- Joins a camera and a filter unit to a vertical guide and its lead screw.
- a: from the optical axis towards the guide; b: to the rear; h: from the filter plate's underside, at mid travel.
- Guide block: face at a 69, centre b 40, h 51; 27 wide, M3 threads 20 × 20.
- Camera: side face at a 20, centre b 0, h 58; M3 threads 20 × 20, 6 deep.
- Filter plate: 8 thick, edge at a 62, M4 threads at b 14 and 66.
- Lead nut: axis a 42, b 0; body 10.2, flange seat at h 74, two M3 holes 16 apart along a.
- Home switch: nose at a 65, b 56, h 120, sensing a 5 × 3 magnet from about 1 mm. Travel is 25 up, 27 down.
- Moving weight 13 N; drive up to 90 N.
- Twelve a year.

Four neighbours have to stay in line, so I make one piece of 6061 rather than a bolted stack. A 10 mm plate, 92 × 98 mm, faces the guide, and a 36 × 32 mm boss reaches 40 mm from it to the camera.

The lead nut sits in a vertical 10.8 mm bore in that boss, in line with the camera, so the drive pushes close to the weight and tilts the guide less. The four camera screws run in from the guide's side through 35 mm deep counterbores. That leaves 15 mm to clamp, so M3 × 20 screws enter the camera by 5 mm.

A groove 27.1 mm wide and 1 mm deep squares the plate to the guide block. On the other face, a 2 mm step takes the filter plate's edge and bears on its top, so its screws don't set its height.

The plate's top is at h 94. Raised by 25 mm, the magnet in its edge stops 1 mm under the switch.

The model, in CadQuery:

```python
"""Carriage. The guide block's seat is in the face z = 0. The boss behind it carries the camera and the lead nut.
The solid is drawn with x = b - 40, y = h + 4 (upwards) and z = a - 70."""

import math
import cadquery as cq

CLEAR = {3: 3.4, 4: 4.5, 5: 5.5, 6: 6.6}
CAMERA_Y, WHEEL_R = 300, 40
WHEEL_Y = CAMERA_Y + WHEEL_R
CAMERA = 40
CAMERA_Z = 622
CAMERA_HOLES = 20
PLATE = 124
PLATE_THICK = 8
PLATE_Z = 584
PLATE_SCREW_Y = 26
MAGNET = (5, 3)
MAGNET_POCKET = (MAGNET[0] + 0.1, MAGNET[1] + 0.1)
SEAT_DEEP = 1
SEAT_PLAY = 0.1
REBATE = 2
RAIL_Z = 635
GUIDE = (27, 45.4, 10)
GUIDE_HOLES = 20
CARRIAGE, CARRIAGE_Z, CARRIAGE_R, CAMERA_BOSS, CAMERA_BORE, PLATE_BORE = (92, 98, 10), 580, 2, (36, 32), (6.5, 35), (8, 4.5)
LEAD_X = 42
LIFT_HOME_Y = 356
NUT_HOLES = 16
NUT_BORE = 10.8


def grid(wide):
    return [(x * wide / 2, y * wide / 2) for x in (-1, 1) for y in (-1, 1)]


PLATE_TOP = PLATE_Z + PLATE_THICK
CARRIAGE_X = PLATE / 2 - REBATE + CARRIAGE[2]
BOSS_AT, BOSS_DEEP = (-WHEEL_R, CAMERA_Z + CAMERA / 2 - CARRIAGE_Z), CARRIAGE_X - CAMERA / 2
CARRIAGE_AT = (BOSS_AT[0] + (CARRIAGE[0] - CAMERA_BOSS[0]) / 2, CARRIAGE[1] / 2)
CAMERA_SCREWS = [(BOSS_AT[0] + x, BOSS_AT[1] + y) for x, y in grid(CAMERA_HOLES)]
GUIDE_SCREWS = [(x, RAIL_Z - CARRIAGE_Z + y) for x, y in grid(GUIDE_HOLES)]
PLATE_SCREWS = [(side * PLATE_SCREW_Y, PLATE_Z + PLATE_THICK / 2 - CARRIAGE_Z) for side in (-1, 1)]
NUT_SEAT = (BOSS_AT[0], BOSS_AT[1] + CAMERA_BOSS[1] / 2, LEAD_X - CARRIAGE_X)
NUT_SCREWS = [(side * NUT_HOLES / 2, 0) for side in (-1, 1)]
MAGNET_SEAT = (LIFT_HOME_Y - WHEEL_Y, CARRIAGE[1], -CARRIAGE[2] / 2)


def blind(point, d, deep):
    """A drilled hole down (-y) from the point."""
    profile = [(0, 0), (d / 2, 0), (d / 2, -deep), (0, -deep - d / 2 / math.tan(math.radians(59)))]
    return cq.Workplane("XY", origin=point).polyline(profile).close().revolve(360, (0, 0), (0, 1))


wide, high, thick = CARRIAGE
front = cq.Workplane("XY")
nut_seat = cq.Workplane("ZX", origin=NUT_SEAT)

piece = (
    cq.Workplane("XY")
    .center(*CARRIAGE_AT)
    .rect(wide, high)
    .extrude(-thick)
    .edges("|Z")
    .fillet(CARRIAGE_R)
)
boss = cq.Workplane("XY").center(*BOSS_AT).rect(*CAMERA_BOSS).extrude(-BOSS_DEEP)
seat = cq.Workplane("XY").rect(GUIDE[0] + SEAT_PLAY, 2 * high).extrude(-SEAT_DEEP)
rebate = (
    cq.Workplane("XY", origin=(CARRIAGE_AT[0], 0, -thick))
    .rect(wide, 2 * (PLATE_TOP - CARRIAGE_Z))
    .extrude(REBATE)
)
piece = piece.union(boss).cut(seat).cut(rebate)

piece = (
    piece.copyWorkplane(front)
    .pushPoints(GUIDE_SCREWS)
    .hole(CLEAR[3])
    .copyWorkplane(front)
    .pushPoints(CAMERA_SCREWS)
    .cboreHole(CLEAR[3], *CAMERA_BORE)
    .copyWorkplane(front)
    .pushPoints(PLATE_SCREWS)
    .cboreHole(CLEAR[4], *PLATE_BORE)
    .copyWorkplane(nut_seat)
    .pushPoints([(0, 0)])
    .hole(NUT_BORE, CAMERA_BOSS[1])
    .copyWorkplane(nut_seat)
    .pushPoints(NUT_SCREWS)
    .hole(CLEAR[3], CAMERA_BOSS[1])
    .cut(blind(MAGNET_SEAT, *MAGNET_POCKET))
)

result = piece
```
